Design the L2 conductor that carries 1000 A through a busbar fitting, from its branch to its elbow. Faults reach 50 kA for 1 s.

Take the tee's crossing as datum, at the bars' lower edge, with y toward the branch and x toward the elbow. Joint packs grip the ends at y = 317, x = −1.75 and at y = −222, x = 398.25. They accept tinned copper blades 4 thick and 100 high, pushed in endways, with 44 bare.

In between, five conductors lie packed, the live ones at 5.5 pitch, with 0.75 of coating and tape on every live face. L2 keeps to the planes x = −1.75, y = −1.75 and x = 398.25. All five turn about common centres at (19, 19) and (381, −19). A link for the tap will be welded to the top edge between y = 48 and 108.

The packs' blade, 4 × 100 mm, is kept through the whole length: 2.5 A/mm² in service and 125 A/mm² in the fault, which heats the copper from 90 to about 206 °C in 1 s.

The shape is a flat bar about 923 mm long, cut and bent twice the easy way. To nest with the other conductors, the bends have middle radii of 20.75 and 17.25 mm. The tighter one is 15.25 inside, nearly four thicknesses, so it doesn't crack. L2 needs no offset at its ends, because its plane in the stack is also its place in the packs.

I choose oxygen-free copper, since ordinary tough-pitch copper turns porous beside a weld. The long edges are rounded to 1 mm, so that they don't cut the tape. Both tips are bevelled at 20° on each face down to 2.5 mm, to lead into the packs. The bar is tinned.

The part in CadQuery (millimetres):

```python
"""L2 main bar."""

import math
import cadquery as cq

BRANCH_LEG = 215
RUN = 400
ELBOW_LEG = 120
POLES = ("PE", "L1", "L2", "L3", "N")
LIVE = POLES[1:]
BAR_T, PE_T = 4, 2
MAIN_BAR_H = 100
EDGE_R = 1  # the corners of bars and links are rounded, so that they don't cut the insulation
EPOXY, TAPE_T, TAPE_LAYERS = 0.25, 0.125, 2  # a seamless coat on each welded conductor, and layers of half-lapped tape over it
FILM = EPOXY + TAPE_LAYERS * 2 * TAPE_T
STACK_PITCH = BAR_T + 2 * FILM
STACK = PE_T + len(LIVE) * STACK_PITCH
BAR_R = 7  # inside of the stack at a corner
STACK_R = BAR_R + STACK / 2
MAIN_TIP = 102
TIP_BEVEL, TIP_LAND = 20, 2.5  # angle of the lead-in on both faces, and what it leaves of the end

pole = "L2"

s = PE_T - STACK / 2 + (LIVE.index(pole) + 0.5) * STACK_PITCH
half = BAR_T / 2
low, high = s - half, s + half
branch_end = BRANCH_LEG + MAIN_TIP
elbow_end = -ELBOW_LEG - MAIN_TIP

result = (
    cq.Workplane("XY")
    .polyline([
        (low, branch_end),
        (low, low),
        (RUN + low, low),
        (RUN + low, elbow_end),
        (RUN + high, elbow_end),
        (RUN + high, high),
        (high, high),
        (high, branch_end),
    ])
    .close()
    .extrude(MAIN_BAR_H)
)

# bends, outside and inside of each corner
for x, y, radius in [
    (low, low, STACK_R - s + half),
    (high, high, STACK_R - s - half),
    (RUN + low, low, STACK_R + s - half),
    (RUN + high, high, STACK_R + s + half),
]:
    corner = cq.selectors.NearestToPointSelector((x, y, MAIN_BAR_H / 2))
    result = result.edges("|Z").edges(corner).fillet(radius)

# long edges, but not those across the bare ends
result = result.faces("|Z").edges("not(<Y or >Y)").fillet(EDGE_R)

# each bare end is bevelled to enter the joint pack
bevel_l = half / math.tan(math.radians(TIP_BEVEL))
for x, y, way in [(s, branch_end, 1), (RUN + s, elbow_end, -1)]:
    for side in (1, -1):
        inner = x + side * TIP_LAND / 2
        outer = inner + side * half
        bevel = (
            cq.Workplane("XY")
            .polyline([(inner, y), (outer, y), (outer, y - way * bevel_l)])
            .close()
            .extrude(MAIN_BAR_H)
        )
        result = result.cut(bevel)
```
